- A shelf for the electronics in a survey drone's rear fuselage, loaded through a hatch above.
- Datum: rear face of the bulkhead ahead of it, on the centreline; x aft.
- The bulkhead is 1.5 mm thick, with two slots of 16.2 x 1.9 mm at y ±36.
- Foam ledges support the shelf from x 45 to 274, outboard of y ±43. The shell's inside is 56 mm from the centreline at x 284. A ring begins at x 288.
- Radio, 70 g, at x 25.5, on 12 mm pads at ±15 and y ±28. Distributor, 28 x 56 mm, 22 g, at x 68.5. Autopilot, 75 g, at x 136.5, on 12 mm pads at ±38 and y ±15. Two receivers, 40 mm square, 22 g each, at x 210.5 and 254.5.
- 3 g gusts. Every gram counts.
- Yearly need: 100.

The load is small: 211 g at 3 g is 6.2 N, spread over two long ledges. What counts is a flat, light surface under each unit. A 1.5 mm polycarbonate sheet does that, and doesn't shatter in a hard landing. It is routed, so a change of electronics costs only a new cutting path.

The outline tapers from 108 to 96 mm wide over 284.5 mm, and so rests on both ledges. Two 16 mm tabs enter the bulkhead. The cutter leaves a round corner, so each tab has a small relief at its root and seats fully.

Windows take out the sheet where nothing bears on it. They stop short of every pad: the radio's keep 2 mm from its window and the autopilot's 4 mm. The receivers cover 26 mm windows and keep a 7 mm border for their tape. The narrowest edge strip is about 4 mm. All window corners have a 5 mm radius, which avoids sharp notches.

CAD program (CadQuery, mm):

```python
"""Avionics deck. The brief's datum lies at x 255.5 here; z is up from the underside."""

import cadquery as cq

SHEET = 1.5
CUTTER = 1.5  # router bit; sizes the reliefs at the tabs' roots
BULKHEAD_X = (34.5, 254)
TAB = 16
DECK_END = 540
DECK_TABS = (-36, 36)
RADIO_X = 281
DISTRIBUTOR_X = 324
PILOT_X = 392
GNSS_X = (466, 510)

front = BULKHEAD_X[1] + SHEET
deck = (
    cq.Workplane("XY")
    .polyline([(front, -54), (DECK_END, -48), (DECK_END, 48), (front, 54)])
    .close()
    .extrude(SHEET)
    .edges("|Z")
    .fillet(4)
)

tabs = (
    cq.Workplane("XY")
    .pushPoints([(front - SHEET / 2, y) for y in DECK_TABS])
    .rect(SHEET, TAB)
    .extrude(SHEET)
)
reliefs = (
    cq.Workplane("XY")
    .pushPoints([(front, y + t * TAB / 2) for y in DECK_TABS for t in (-1, 1)])
    .circle(CUTTER / 2 + 0.05)
    .extrude(SHEET)
)
deck = deck.union(tabs).cut(reliefs)

for x, y, length, width in [
    (RADIO_X, 0, 40, 40),
    (DISTRIBUTOR_X, 0, 16, 40),
    (PILOT_X, 0, 56, 34),
    (392, 33, 90, 16),
    (392, -33, 90, 16),
    (488, 32, 80, 14),
    (488, -32, 80, 14),
    *((x, 0, 26, 26) for x in GNSS_X),
    (295, 43, 56, 11),
    (295, -43, 56, 11),
]:
    window = (
        cq.Workplane("XY")
        .center(x, y)
        .rect(length, width)
        .extrude(SHEET)
        .edges("|Z")
        .fillet(5)
    )
    deck = deck.cut(window)

result = deck
```
